A cylinder pin in a grapple's jaw must stay put: it may neither creep round nor wander out. Design the retainer that sits on its head.

The pin is 34.92 mm in diameter and passes through two levers. Its head stands 8 mm out of the lever's flat outer face. That lever has an M8 thread 33 mm from the pin's axis. The frame's plate passes 13 mm from the lever's face as the jaw swings, so retainer and screw head must stay within that gap.

The levers hold the pin about as firmly as the greased bearings drag it round. Allow for 200 N m left over. Removing one screw should let a fitter pull the pin out, retainer and all. Surroundings are muddy and wet. We use 240 a year.

One piece can stop both movements if it is fixed to the pin and screwed to the lever. So this is a flat flag, welded round the pin's head, with a tail that reaches the M8 thread.

It is 6 mm thick. The pin's head then stands 2 mm proud, which gives the weld a corner to lie in. A low button-head screw on top brings the height to about 10.5 mm, inside the 13 mm gap.

At 33 mm from the axis, 200 N m puts 6.1 kN on the screw. Its pressure on the flag is 6.1 kN / (8 × 6 mm) = 126 MPa, well within S355. The ring has a radius of 22 mm round a 35.2 mm hole, and the tail a radius of 9 mm round a 9 mm hole.

The outline is laser cut and tumbled. Zinc plating waits until the flag is welded on, so that it covers the weld too.

The part in FreeCAD (millimetres):

```python
"""Lever flag."""

import math
import FreeCAD as App
import Part
from FreeCAD import Vector

M6 = (6, 1)
M8 = (8, 1.25)
M10 = (10, 1.5)
M12 = (12, 1.75)
CLEAR = {M6: 6.6, M8: 9, M10: 11, M12: 13.5}  # ISO 273 medium
WELD_PLAY = 0.2  # of a cut hole over what is welded into it; the beads are left off
LEVER_PIN_D, LEVER_FLAG_R = 35, 22  # at both ends of the cylinder
FLAG_T = 6
FLAG_REACH = 33
FLAG_TAIL_R = 9


def polar(radius, angle, about=(0, 0)):
    return Vector(about[0] + radius * math.cos(math.radians(angle)), about[1] + radius * math.sin(math.radians(angle)), 0)


def plate_outline(circles):
    """A plate's outline: tangents and arcs drawn anticlockwise round circles (x, y, r)."""
    tangents = []
    for (x0, y0, r0), (x1, y1, r1) in zip(circles, circles[1:] + circles[:1]):
        normal = math.degrees(math.atan2(y1 - y0, x1 - x0) - math.acos((r0 - r1) / math.hypot(x1 - x0, y1 - y0)))
        tangents.append((polar(r0, normal, (x0, y0)), polar(r1, normal, (x1, y1)), normal, (x1, y1), r1))
    edges = []
    for (start, end, normal, centre, radius), following in zip(tangents, tangents[1:] + tangents[:1]):
        edges.append(Part.LineSegment(start, end).toShape())
        middle = polar(radius, normal + (following[2] - normal) % 360 / 2, centre)
        edges.append(Part.Arc(end, middle, following[0]).toShape())
    return Part.Face(Part.Wire(edges))


def flag_plate(pin_d, radius, thickness):
    plate = plate_outline([(0, 0, radius), (FLAG_REACH, 0, FLAG_TAIL_R)]).extrude(Vector(0, 0, thickness))
    plate = plate.cut(Part.makeCylinder((pin_d + WELD_PLAY) / 2, thickness))
    return plate.cut(Part.makeCylinder(CLEAR[M8] / 2, thickness, Vector(FLAG_REACH, 0, 0)))


flag = flag_plate(LEVER_PIN_D, LEVER_FLAG_R, FLAG_T)

result = flag
Part.show(result)
```
